Each switch blade needs a spring that presses it onto its two contacts, one at either end of the blade. The spring sits between the blade's outer face and the wall of a window in a moulded drum. With the switch closed, that space is 4.0 mm high. The window is 14.4 mm wide and passes through the 28 mm drum. A 3 mm peg runs through the middle of blade and drum and may be used to hold the spring.

The force on the blade should be 50 to 80 N when closed, shared evenly between its ends. As the contacts part, the blade moves 0.38 mm away from the spring, which must follow. The spring carries no current but sits beside warm copper. It works 8,000 times. We use 120,000 a year.

With only 4 mm of height, a bowed leaf fits where a useful coil would not. It is stamped from 0.5 mm stainless 301, which keeps its spring and resists corrosion beside warm copper.

A flat crown, 6 mm long, rests on the blade with a 3.4 mm hole over the peg. Two legs rise at 21° to the window wall. The legs are equal, so the force divides evenly. They taper from 14 to 7 mm, following the bending moment and keeping the tips inside the round drum.

The shape is drawn as fitted. Formed 5° steeper when free, each leg has 0.8 mm of preload, for an estimated 33 N a leg and 66 N in all. That is more than the 0.38 mm it must follow. Stress is highest beside the hole: 33 × 9.7 / (10.6 × 0.5² / 6) = 725 MPa, below the yield of hard 301. The force needs a test.

CAD program (CadQuery, mm):

```python
"""Contact spring."""

from math import cos, radians, sin

import cadquery as cq

BAR_T = 3
BLADE_W = 14
WINDOW_TOP = 8.5
PEG_HOLE = 3.4
LEAF_T, LEAF_TIP, LEAF_CROWN, LEAF_ANGLE, LEAF_R = 0.5, 7, 6, 21, 3
LEAF_RISE = WINDOW_TOP - 1.5 * BAR_T


def polar(radius, angle):
    return cq.Vector(radius * cos(radians(angle)), radius * sin(radians(angle)))


def leaf_leg():
    """The straight length that brings a contact spring's tip to the window's wall."""
    angle = radians(LEAF_ANGLE)
    return (LEAF_RISE - LEAF_T - LEAF_R * (1 - cos(angle))) / sin(angle)


# both faces of the leaf bend about one centre
bend = cq.Vector(LEAF_CROWN / 2, LEAF_T + LEAF_R)
inner = bend + polar(LEAF_R, LEAF_ANGLE - 90)
outer = bend + polar(LEAF_R + LEAF_T, LEAF_ANGLE - 90)
tip = inner + polar(leaf_leg(), LEAF_ANGLE)
under = tip + polar(LEAF_T, LEAF_ANGLE - 90)

leaf = (
    cq.Workplane("XZ")
    .lineTo(LEAF_CROWN / 2, 0)
    .tangentArcPoint(outer, relative=False)
    .lineTo(under.x, under.y)
    .lineTo(tip.x, tip.y)
    .lineTo(inner.x, inner.y)
    .tangentArcPoint((LEAF_CROWN / 2, LEAF_T), relative=False)
    .lineTo(0, LEAF_T)
    .close()
    .extrude(BLADE_W, both=True)
    .mirror("YZ", union=True)
)

# the legs taper
waist = LEAF_CROWN / 2 + 2
plan = (
    cq.Workplane("XY")
    .polyline([
        (under.x + 1, 0),
        (under.x, LEAF_TIP / 2),
        (waist, BLADE_W / 2),
        (-waist, BLADE_W / 2),
        (-under.x, LEAF_TIP / 2),
        (-under.x - 1, 0),
        (-under.x, -LEAF_TIP / 2),
        (-waist, -BLADE_W / 2),
        (waist, -BLADE_W / 2),
        (under.x, -LEAF_TIP / 2),
    ])
    .close()
    .moveTo(0, 0)
    .circle(PEG_HOLE / 2)
    .extrude(WINDOW_TOP, both=True)
)

result = leaf.intersect(plan)
```
